Part wanted: a support for the deep rear end of a chiller's water tank. It bears 20 N and keeps the tank from sliding to the rear when the chiller is pushed about.

Measure x from the tank's middle plane, y forward from the rear face of its lagging, and z up from the top of the cross member that carries the support.

The tank is 90 mm wide and its lagged underside is at z 36. A 12 mm strap holds tank and support together at y 33. The cross member is flat from y 20 to 136 and has M5 studs at x ±30, y 69. A lagged hose runs under the tank from y 89 forward. Behind, a compressor mount reaches z 15 and, above z 0, y −4, and the compressor's shell y −23. Drips are likely here. Plan on 1,500 a year.

The tank's end lies partly behind the cross member, and a hose blocks the space in front. So the stand reaches backward: a foot on the studs, a short web, and a shelf that runs 55 mm to the rear. The foot ends at y 77, 12 mm short of the hose.

At the shelf's rear edge the sheet turns up and stands 24.5 mm above it. This lip stops the tank from sliding back, and it stiffens the free edge.

With all 20 N at that edge, 56 mm from the web, the bend at the web sees 20 × 56 / (90 × 1.52² / 6) = 32 MPa. Sheet of 1.52 mm carries that easily. Galvanised steel tolerates drips, and a laser-cut blank with three folds suits 1,500 a year without a press tool.

Shelf and lip are as wide as the tank, 90 mm, and the strap passes under the shelf. The foot has 5.5 mm holes for the M5 studs.

The model, in build123d:

```python
"""Sump stand, drawn in the chiller's coordinates: the brief's zero point lies at x -165, y 267, z 20."""

from build123d import *

Y = Vector(0, 1, 0)
Z = Vector(0, 0, 1)
CUT, SIDES = Mode.SUBTRACT, (1, -1)
T = 1.21
T_BASE = 1.52
BEND = 1.5
K_BASE = BEND + T_BASE
CLEAR_M5 = 5.5
Z_DECK = 20
X_TANK = -165
TANK_WIDE = 90
Y_TANK = (270, 541)
Z_TANK = (115, 268)
Z_SUMP = 59
JACKET = 3
Y_STANDS = (322, 476)
Z_STANDS = (Z_SUMP - JACKET, Z_TANK[0] - JACKET)
SUMP_STUDS, STAND_STUDS = ([Pos(X_TANK + 30 * s, y + 14, z) for s in SIDES] for y, z in zip(Y_STANDS, (Z_DECK - T_BASE, 0)))


def block(a, b, mode=Mode.ADD):
    a, b = Vector(a), Vector(b)
    with Locations((a + b) / 2):
        Box(*map(abs, b - a), mode=mode)


def flange(a, b, inward, up, height, t=T):
    """A right-angle bend and its leg, along the sharp outer corner from a to b."""
    with BuildSketch(Plane(a, x_dir=inward, z_dir=inward.cross(up))) as section:
        with Locations((BEND + t, BEND + t)):
            Circle(BEND + t)
            Circle(BEND, mode=CUT)
        Rectangle(BEND + t, BEND + t, align=Align.MIN, mode=Mode.INTERSECT)
        with Locations((0, BEND + t)):
            Rectangle(t, height - BEND - t, align=Align.MIN)
    extrude(section.sketch, (Vector(b) - Vector(a)).length, dir=Vector(b) - Vector(a))


def pierce(places, d):
    with Locations(*places):
        Cylinder(d / 2, 14, mode=CUT)


def stand(y, z0, z1, shelf):
    """A Z across the tank: its foot points to the front, its shelf to the rear."""
    x0, x1 = X_TANK - TANK_WIDE / 2, X_TANK + TANK_WIDE / 2
    block((x0, y, z0 + K_BASE), (x1, y + T_BASE, z1 - K_BASE))
    flange((x0, y, z0), (x1, y, z0), Z, Y, 22, T_BASE)
    flange((x0, y + T_BASE, z1), (x1, y + T_BASE, z1), -Z, -Y, shelf, T_BASE)


y, z = Y_TANK[0] - JACKET - T_BASE, Z_STANDS[0] - T_BASE
with BuildPart() as part:
    stand(Y_STANDS[0], Z_DECK, Z_STANDS[0], Y_STANDS[0] - y - BEND)
    flange(*[(X_TANK + s * TANK_WIDE / 2, y, z) for s in SIDES], Y, Z, 26, T_BASE)  # stops the tank at the rear
    pierce(SUMP_STUDS, CLEAR_M5)

result = part.part
```
